Both side walls of an aluminium rack carry foil heaters that reach 80 C while warming up in a room of 18 C, and each wall needs a lagging that keeps this heat in, 600 a year. Measured from the rack's front end and the top of the flange at the wall's foot, the wall is 219 mm long and 106.5 mm high; on the right, 5 mm spring plungers stand out 12.8 mm at 12 and 185 mm, each at heights 3.5, 39.5 and 75.5 mm, and on the left, set screws at 12 mm must stay within reach. A heater joint 8 mm square and 2.5 mm thick sits at (166, 53), a temperature probe 4 mm high at (176, 63.5), both with leads, and washers on the flange begin 7.5 mm out from the wall.

The washers on the flange limit the thickness to 7.5 mm, so the foam is 6 mm. At 0.04 W/mK and 62 degrees of difference, one side then loses at most 0.04 x 0.0232 x 62 / 0.006 = 10 W.

The sheet covers the wall from the flange to the roof, less 0.5 mm at each end. The plungers stand 6.8 mm out of it and can be set with the foam in place. Their four upper holes are 7 mm across. The lowest pair sits only 3.5 mm above the flange, where such a hole would just break through the edge, so there the foam has square notches, open below.

One opening of 22 x 20 mm takes the probe and the heater joint, but for one corner over which the foam gives way, and lets their leads out. Two small ones would leave a thin strip between them that tears.

The same cut serves both walls. On the left, the front holes give access to the set screws and the rear ones are spare. One steel-rule die thus makes all 600 a year.

The part in FreeCAD (millimetres):

```python
"""Side insulation. x runs along the wall to the rear, y up it and z through the foam.
The rack's front end is at x = 29, and the top of the flange at y = 88.5."""

import FreeCAD as App
import Part
from FreeCAD import Vector

RACK_Z = 134
PITCH = 36
TRAVEL = 172
LEVELS = [RACK_Z + k * PITCH for k in (-1, 0, 1)]
SURROUND_Y = 23
SURROUND_T = 6
RACK_Y = SURROUND_Y + SURROUND_T
RACK_L = 219
DECK_T = 2.5
DECK_DOWN = 11
DECKS = [LEVELS[0] - DECK_DOWN + k * PITCH for k in range(4)]  # their upper faces
RACK_LOW = DECKS[0] - DECK_T
RACK_H = 3 * PITCH + DECK_T
MID_Y, MID_Z = RACK_Y + RACK_L / 2, RACK_LOW + RACK_H / 2
END_Z = 29
MOUNT_T = 4
GROOVE_Z = 5
NOTCH_LEAD = 1
NOTCHES = [17, 17 + TRAVEL + NOTCH_LEAD]
PLUNGER_YS = [SURROUND_Y + y + NOTCH_LEAD for y in NOTCHES]
FOAM_T = 6
PROBE_AT = (205, DECKS[1] + END_Z)


def block(x, y, length, width, radius=0):
    """A block of the foam's thickness, centred on x, y, with its upright edges rounded."""
    box = Part.makeBox(length, width, FOAM_T, Vector(x - length / 2, y - width / 2, 0))
    if radius:
        upright = [e for e in box.Edges if abs(e.CenterOfMass.z - FOAM_T / 2) < 1e-6]
        box = box.makeFillet(radius, upright)
    return box


foam = block(MID_Y, MID_Z + MOUNT_T / 2, RACK_L - 1, RACK_H - MOUNT_T, 2)
cuts = [Part.makeCylinder(3.5, FOAM_T, Vector(y, z + GROOVE_Z, 0)) for y in PLUNGER_YS for z in DECKS[1:3]]
cuts += [block(y, DECKS[0] + GROOVE_Z, 8, 8) for y in PLUNGER_YS]
# for the leads of heater and probe
cuts.append(block(PROBE_AT[0] - 5, (PROBE_AT[1] + MID_Z) / 2 + 2, 22, 20, 6))

result = foam.cut(cuts)
Part.show(result)
```
